The handwheel of a water valve carries a small round plate for the maker's print.

- It lies on the flat top of the wheel's hub, which is 19 mm across.
- An M6 stud stands 6.5 mm out of the hub. A nut, 10 mm across flats and 5.2 mm high, goes over the plate and clamps the wheel. The stud should still come through the nut.
- The print must stay readable round the nut.
- Hands touch it, and it gets splashed.
- It carries no load apart from the nut's clamping.
- 100,000 a year, at the lowest cost.

Only 1.3 mm of stud is left for the plate once the nut is on. I take 0.5 mm sheet, which leaves 0.8 mm of thread showing.

The plate is 19 mm across, the same as the hub's flat. It has 0.2 mm of play each way on the stud, and the wheel has about 0.25 mm on its stem, so the plate's edge can stand up to 0.45 mm over the flat on one side, where fingers reach it. The nut is about 11.5 mm over its corners, so a ring some 3.7 mm wide stays free for print. The hole is 6.4 mm, an easy fit over the stud.

The material is half-hard aluminium, 1050-H14: it does not rust and blanks cleanly. Hole and outline are cut in one die from strip. The blanks are tumbled to take off the burr and the sharp edge, and the plate is then painted.

The model, in CadQuery:

```python
"""Name plate."""

import cadquery as cq

PLATE_D, PLATE_T = 19, 0.5
PLATE_HOLE = 6.4
outside = PLATE_D
bore = PLATE_HOLE
thickness = PLATE_T

result = (
    cq.Workplane("XY")
    .circle(outside / 2)
    .circle(bore / 2)
    .extrude(thickness)
)
```
